- Latches nine crimped pins pushed in from behind, and lets a thin tube release them.
- Datum: front face of its plate; key on +X; forward is toward the pin tips.
- Centres: size 4 (-0.8, 0); size 8 (7.9, ±8.7); size 12 (12, 0), (-1, ±10.8), (-8.7, ±7.7), (-12, 0).
- By size 4/8/12: collars 9/6.7/4.5 mm, rear face 9.4 mm forward; barrels behind them 8.3/6/3.8 mm; insulation up to 7.4/6.1/4.3 mm, plus 0.3 mm tube wall.
- PPSU insulator ahead, to be welded on 0.15 mm forward: pockets 12.2/9.2/7.2 mm, narrowing 0.2 mm; locating holes 2.4 mm at (3.8, ±14.3).
- Split ring 3.1 mm behind the datum, 33.4 mm bore; shell bore 34.9 mm.
- Short pull per pin: 155/155/130 N.
- -55 to 125 °C; 50,000 a year.

A latch that flexes, insulates and welds to PPSU is best moulded in PPSU itself. Each cavity gets a slotted cone standing free of a 3.1 mm plate, so the mould needs no slides.

The cones have eight, six and four fingers, 8 mm long. Their tips stand 0.3 mm inside the collar's edge and 0.4 mm behind it, which gives the pin some play. Passing the collar strains a size 4 finger, 1.2 mm thick, by 1.5 × 1.2 × 0.3 / 8², about 0.8%. Size 12 is worst under a pull: 130 N on 2.4 mm² of fingertip is 54 MPa, against a yield near 70 MPa.

The last millimetre of each cone is unslotted and closes the pocket, with a weld ridge round it. A flat ring 0.4 mm wide and 0.15 mm high would only fill the gap to the insulator, with nothing to melt. The ridge is therefore pointed, 0.4 mm wide and 0.3 mm high, which has the same 0.06 mm² of section and melts down to such a ring. The passages are 9.6, 7.1 and 5.1 mm at the plate to admit the tube, and open into funnels at the back. Two pegs locate the part for welding.

CAD program (FreeCAD, mm):

```python
"""Retention insert."""

from math import radians, tan
import FreeCAD as App
import Part
from FreeCAD import Vector

DRAFT = 1
BREAK = 0.3
SLOPE = tan(radians(DRAFT))
CONTACTS = {
    4: dict(collar=9),
    8: dict(collar=6.7),
    12: dict(collar=4.5),
}
COLLAR_H = 1.5
LATCHES = {
    4: dict(passage=9.6, pocket=12.2, fingers=8, t=1.2),
    8: dict(passage=7.1, pocket=9.2, fingers=6, t=0.95),
    12: dict(passage=5.1, pocket=7.2, fingers=4, t=0.95),
}
CAVITIES = {
    4: [(-0.8, 0)],
    8: [(7.9, 8.7), (7.9, -8.7)],
    12: [(12, 0), (-1, 10.8), (-8.7, 7.7), (-12, 0), (-8.7, -7.7), (-1, -10.8)],
}
INSULATOR_D, STOP_T, PLATE_T, GATE_FLAT = 34.2, 2, 3.1, 0.5
CONE_L, FINGER_L, FINGER_BARB, FINGER_SLOT = 9, 8, 0.3, 1  # the unslotted root of each cone closes its pocket
END_PLAY = 0.4
FUNNEL_W = 0.6
FUNNEL_H = 1
WELD_W, WELD_H, WELD_OFF = 0.4, 0.15, 0.35  # the seam round each pocket, to which a moulded ridge melts down
RIDGE_H = 2 * WELD_H  # pointed, so that it has the seam's section
INSULATOR_H = STOP_T + COLLAR_H + END_PLAY + CONE_L - WELD_H
PLATE_D = INSULATOR_D + 2 * INSULATOR_H * SLOPE
INSULATOR_CORES = [(13.8, 5.5), (3.8, 14.3), (-6.2, 13.2), (-14, 5.4)]
PEGS, PEG_D, PEG_H = INSULATOR_CORES[1:2], 2.3, 2  # the retention insert's pegs stand in one pair of them


def polygon_face(points):
    return Part.Face(Part.makePolygon(points + points[:1]))


def turned(*points):
    """A solid of revolution about Z from (radius, height) points."""
    profile = polygon_face([Vector(x, 0, z) for x, z in points])
    return profile.revolve(Vector(0, 0, 0), Vector(0, 0, 1), 360)


def mirrored(places):
    return [(x, side * y) for x, y in places for side in (1, -1)]


def make_passage(size):
    """Funnel and narrowing bore of one cone of fingers."""
    root, tip = LATCHES[size]["passage"] / 2, CONTACTS[size]["collar"] / 2 - FINGER_BARB
    return turned((0, -CONE_L), (tip, -CONE_L), (root, 0), (root + (PLATE_T - FUNNEL_H) * SLOPE, PLATE_T - FUNNEL_H),
                  (root + FUNNEL_W, PLATE_T), (0, PLATE_T))


def make_fingers(size):
    """A slotted cone that the collar spreads, and that springs shut behind it; the slots end round."""
    latch = LATCHES[size]
    tip = CONTACTS[size]["collar"] / 2 - FINGER_BARB + latch["t"]
    root = latch["passage"] / 2 + latch["t"]
    fingers = turned((0, -CONE_L), (tip, -CONE_L), (root, 0), (0, 0))
    top, foot = FINGER_SLOT / 2, FINGER_SLOT / 2 + FINGER_L * SLOPE
    end = FINGER_L - CONE_L
    slot = polygon_face([
        Vector(0, -foot, -CONE_L), Vector(0, foot, -CONE_L), Vector(0, top, end), Vector(0, -top, end),
    ]).extrude(Vector(latch["pocket"], 0, 0))
    # the two long edges at the end of the slot
    edges = [e for e in slot.Edges if e.CenterOfMass.z > end - 0.001 and abs(e.CenterOfMass.y) > 0.001]
    slot = slot.makeFillet(0.4 * FINGER_SLOT, edges)
    for k in range(latch["fingers"]):
        fingers = fingers.cut(slot.rotated(Vector(0, 0, 0), Vector(0, 0, 1), 360 * k / latch["fingers"]))
    return fingers


def make_ridge(size):
    """The pointed ridge round one cone that melts to weld it to the front insulator."""
    r = LATCHES[size]["pocket"] / 2 + WELD_OFF
    return turned((r - WELD_W / 2, 0), (r, -RIDGE_H), (r + WELD_W / 2, 0))


r = PEG_D / 2
peg = turned((0, -PEG_H), (r - BREAK, -PEG_H), (r - PEG_H * SLOPE, BREAK - PEG_H), (r, 0), (0, 0))

plate = turned((0, 0), (PLATE_D / 2, 0), (PLATE_D / 2 - PLATE_T * SLOPE, PLATE_T), (0, PLATE_T))
flat = GATE_FLAT - PLATE_D / 2
gate = polygon_face([
    Vector(flat, -PLATE_D / 2, 0),
    Vector(flat + PLATE_T * SLOPE, -PLATE_D / 2, PLATE_T),
    Vector(-PLATE_D, -PLATE_D / 2, PLATE_T),
    Vector(-PLATE_D, -PLATE_D / 2, 0),
]).extrude(Vector(0, PLATE_D, 0))
plate = plate.cut(gate)

added = [peg.translated(Vector(x, y, 0)) for x, y in mirrored(PEGS)]
passages = []
for size, places in CAVITIES.items():
    fingers, ridge, passage = make_fingers(size), make_ridge(size), make_passage(size)
    for x, y in places:
        place = Vector(x, y, 0)
        added += [fingers.translated(place), ridge.translated(place)]
        passages.append(passage.translated(place))

result = plate.multiFuse(added).cut(passages).removeSplitter()
Part.show(result)
```
